- Drawer tray of a benchtop PCR instrument: presses in 3 mm, runs out 168 mm. Wiped with ethanol. 1,500 a year.
- Datum: centre of the plate holder's underside, drawer shut; y rearward, mm.
- Holder: 132.4 × 118 × 7.5, right rear corner cut 4.5; lifts out.
- Guide grooves: 3.3 high from z −3.6, x ±86 to ±90, y −66 to 204.
- 100 °C block unit rises from below: 131 wide to z −3.7, 122 × 104 above.
- Spring, 8.3 N, on 8 mm rod: x 76, z −3.5, pushes at y 194.
- Latch hook: x 45.4 to 47.5, z −2, rear face y 201.5.
- Stop pin, 4 mm, from the right to x 76: y 12, z 9.2; buffer 2 thick.
- Lock pin, 8 mm: x −75.8, y 56.
- Holder bar, 147 × 7 × 2, on the tray's top: 2.9 mm tapping screws, x ±70, y −63.5.
- Drawer sensor, inductive, 8 mm: x −81, y 128, z 7.3; it sees the head of a 2.9 mm tapping screw, sunk flush at x −80.
- Damper pinion: module 0.8, 28 teeth, axis y −12, z −22, x 82 to 85.5.
- Drawer front: M4 screws, x ±50, z −18.5, y −116.

**One moulding in glass-filled PBT.** Rack, barb, tongues and holder seat come out of one tool, which suits 1,500 a year. The material stays stiff beside a 100 °C block and withstands ethanol.

**Tongues.** They are 3 mm thick in 3.3 mm grooves and 294 mm long. With the drawer 168 mm out, 90 mm still lies in the guides.

**Holder seat.** The well is 133.2 x 118.6 mm with a matching cut corner. Its floor is open by 125.2 x 108 mm, so the 122 x 104 mm unit can rise through it.

**Hollow rails.** The right-hand rail is a channel, 13.3 mm wide at its mouth, that swallows the spring's rod as the drawer shuts.

**Stop and lock.** A lug at the rear carries the buffer and meets the stop pin after 168 mm. The lock pin enters a 9.2 mm hole between two ribs.

**No slides in these places.** The rack's teeth point down, and the rod's notch and the front's screw slots open downward, along the mould's pull. The apron round those slots starts at the parting plane, z −3.5, and tapers from there to its foot. Begun at the wall's lower edge, z −9.7, its front face would stand 0.17 mm proud of the drafted wall above, an undercut in the lower mould half. The 0.1 mm step that remains lies on the parting plane and frees itself as the mould opens.

The part in CadQuery (millimetres):

```python
"""Tray. y = 0 is the front edge of the instrument's cover and z = 0 the bench; the brief's datum lies at x 0, y 72, z 152.5."""

import math
import cadquery as cq


def grid(xs, ys):
    return [(x, y) for x in xs for y in ys]


def pm(half, middle=0):
    return middle - half, middle + half


WALL = 3
DRAFT = 1
BAY = 72
HOLDER = (132.4, 118)
KEY = 4.5  # the cut corner at A12 keys the plate to the holder, and the holder to the tray
STROKE, PUSH_IN = 168, 3
TRAY_X, TRAY_Y, TRAY_Z, TRAY_WALL, RAIL_X = 85, (-44, 266), (142.8, 159), 2.5, 66.6
TONGUE_X, TONGUE_Z, LEDGE_Z = 89.6, (149, 152), 152.5
TRAY_SLOTS, TRAY_SLOT, APRON_Z = 18, (2.5, 7.5, 36), 128  # width, pitch, length
FRONT_BOSSES = grid(pm(50), (134,))
BAR_SCREWS = grid(pm(70), (BAY - 63.5,))
TARGET = (-80, 200)
STOP_LUG = (10, 5.5)
STOP_X = 81
LOCK = (-75.8, BAY + 56)
LOCK_HOLE = 9.2
MODULE = 0.8
DAMPER_Y = 60
RACK_Z = TRAY_Z[0] - 1.25 * MODULE
ROD_X = 76
ROD_Z = 149
ROD_NOTCH = 10.2
LATCH_X = 45
LATCH_Y = TRAY_Y[1] + PUSH_IN + 1.5
BARB = 1.4
CLEAR = {2.5: 2.9, 3: 3.4, 4: 4.5, 5: 5.5, 6: 6.6}


def slab(x, y, z):
    return cq.Workplane("XY", origin=(x[0], y[0], z[0])).box(
        x[1] - x[0], y[1] - y[0], z[1] - z[0], centered=False
    )


def rods(d, length, places, z):
    return cq.Workplane("XY", origin=(0, 0, z)).pushPoints(places).circle(d / 2).extrude(length)


def window(size, r=1):
    return cq.Sketch().rect(*size).vertices().fillet(r).reset()


def notch(d, depth, place, length):
    """A round hole across the wall, open downwards with a slight flare."""
    r = d / 2
    return (
        cq.Workplane("XZ", origin=place)
        .moveTo(-r, 0)
        .threePointArc((0, r), (r, 0))
        .lineTo(r + 0.2, -depth)
        .lineTo(-r - 0.2, -depth)
        .close()
        .extrude(length, both=True)
    )


def tray_room():
    """The hollows under the tray: a channel in each rail, the rod's notch, and the space under the floor."""
    front, rear = TRAY_Y[0] + TRAY_WALL, TRAY_Y[1] - TRAY_WALL
    inner, outer = RAIL_X + TRAY_WALL, TRAY_X - TRAY_WALL
    room = notch(ROD_NOTCH, 9, (ROD_X, TRAY_Y[1], ROD_Z), TRAY_WALL + 1)
    for x, width, top in ((0, 2 * RAIL_X, LEDGE_Z), *[(x, outer - inner, TRAY_Z[1]) for x in pm((inner + outer) / 2)]):
        room = room.union(
            cq.Workplane("XY", origin=(x, (front + rear) / 2, TRAY_Z[0] - 3))
            .placeSketch(window((width, rear - front)))
            .extrude(top - TRAY_WALL - TRAY_Z[0] + 3, taper=DRAFT)
        )
    return room


(front, rear), (low, top), parting = TRAY_Y, TRAY_Z, TONGUE_Z[0]
pitch, flank = math.pi * MODULE, MODULE * math.tan(math.radians(20))

tray = slab(pm(TONGUE_X), (front + 14, rear - 2), TONGUE_Z)
for amount in (top - parting, low - parting):
    tray = tray.union(
        cq.Workplane("XY", origin=(0, (front + rear) / 2, parting))
        .placeSketch(window((2 * TRAY_X, rear - front)))
        .extrude(amount, taper=0.6)
    )
tray = tray.cut(tray_room())

# three wells; the holder lies in the middle one
edges = (
    (front + TRAY_WALL, BAY - HOLDER[1] / 2 - 0.3 - TRAY_WALL),
    pm(HOLDER[1] / 2 + 0.3, BAY),
    (BAY + HOLDER[1] / 2 + 0.3 + TRAY_WALL, rear - TRAY_WALL),
)
flare = (top - LEDGE_Z) * math.tan(math.radians(DRAFT))  # the wells widen by this much up to the rim
for y0, y1 in edges:
    size = (2 * (RAIL_X + flare), y1 - y0 + 2 * flare)
    rim = window(size, 1 + flare)
    if y0 < BAY < y1:
        key = KEY + (2 - math.sqrt(2)) * flare
        rim = rim.push([(size[0] / 2, size[1] / 2)]).regularPolygon(key, 4, mode="s").reset()
    tray = tray.cut(
        cq.Workplane("XY", origin=(0, (y0 + y1) / 2, top))
        .placeSketch(rim)
        .extrude(LEDGE_Z - top, taper=DRAFT)
    )

tray = tray.cut(
    cq.Workplane("XY", origin=(0, BAY, LEDGE_Z))
    .placeSketch(window((2 * RAIL_X - 8, HOLDER[1] - 10), 3))
    .extrude(-TRAY_WALL - 0.1)
)
tray = tray.cut(
    cq.Workplane("XY", origin=(0, BAY - 68 - TRAY_SLOT[2] / 2, LEDGE_Z))
    .rarray(TRAY_SLOT[1], 1, TRAY_SLOTS, 1)
    .rect(TRAY_SLOT[0], TRAY_SLOT[2])
    .extrude(-TRAY_WALL - 0.1)
)

# apron for the drawer front's screws; it starts at the parting plane, as a step lower down would be an undercut
tray = tray.union(
    cq.Workplane("XY", origin=(0, front + TRAY_WALL / 2 - 0.05, parting))
    .rect(120, TRAY_WALL + 0.1)
    .extrude(APRON_Z - parting, taper=0.5)
)
for x, z in FRONT_BOSSES:
    tray = tray.cut(notch(CLEAR[4], 8, (x, front, z), 2 * TRAY_WALL))

# rack
root, tip = pitch / 4 + 1.25 * flank - 0.03, pitch / 4 - flank - 0.03
tooth = cq.Sketch().polygon(
    [(tip, -MODULE), (root, 1.25 * MODULE), (-root, 1.25 * MODULE), (-tip, -MODULE), (tip, -MODULE)]
)
tray = tray.union(
    cq.Workplane("YZ", origin=(TRAY_X - TRAY_WALL + 0.05, 0, 0))
    .pushPoints([(DAMPER_Y + (k + 0.5) * pitch, RACK_Z) for k in range(-4, round(STROKE / pitch) + 5)])
    .placeSketch(tooth)
    .extrude(TRAY_WALL - 0.2)
)

# the barb that the latch holds
tray = tray.union(
    cq.Workplane("XY", origin=(LATCH_X, LATCH_Y, parting))
    .polyline([(-3, -6), (0, -6), (0, 3.05), (BARB, 3.05), (BARB, 4), (-1, 9), (-3, 9)])
    .close()
    .extrude(TONGUE_Z[1] - parting)
)

# the lug whose buffer meets the stop pin, 5 mm outboard of the spring's axis
tray = tray.union(
    cq.Workplane("XY", origin=(STOP_X, rear - STOP_LUG[0] + WALL / 2, top))
    .rect(7, WALL)
    .extrude(STOP_LUG[1], taper=0.6)
)

# the lock pin rises between these ribs
tray = tray.union(
    cq.Workplane("XY", origin=(0, 0, top - TRAY_WALL))
    .pushPoints(grid(LOCK[:1], pm(LOCK_HOLE / 2 + 1.1, LOCK[1])))
    .rect(TRAY_X - RAIL_X - TRAY_WALL, 2)
    .extrude(low - top + TRAY_WALL, taper=0.6)
)
tray = tray.cut(rods(LOCK_HOLE, -TRAY_WALL, [LOCK], top))

tray = tray.union(
    cq.Workplane(obj=cq.Solid.makeCone(3.4, 4.6, top - parting - 2, cq.Vector(*TARGET, parting + 1)))
)
tray = tray.cut(rods(6, -2.4, [TARGET], top))
for x, y in BAR_SCREWS:
    tray = tray.union(
        cq.Workplane(obj=cq.Solid.makeCone(3, 3.2, top - parting - 2, cq.Vector(x, y, parting + 1)))
    )
tray = tray.cut(rods(2.4, 10, [TARGET, *BAR_SCREWS], parting))

result = tray
```
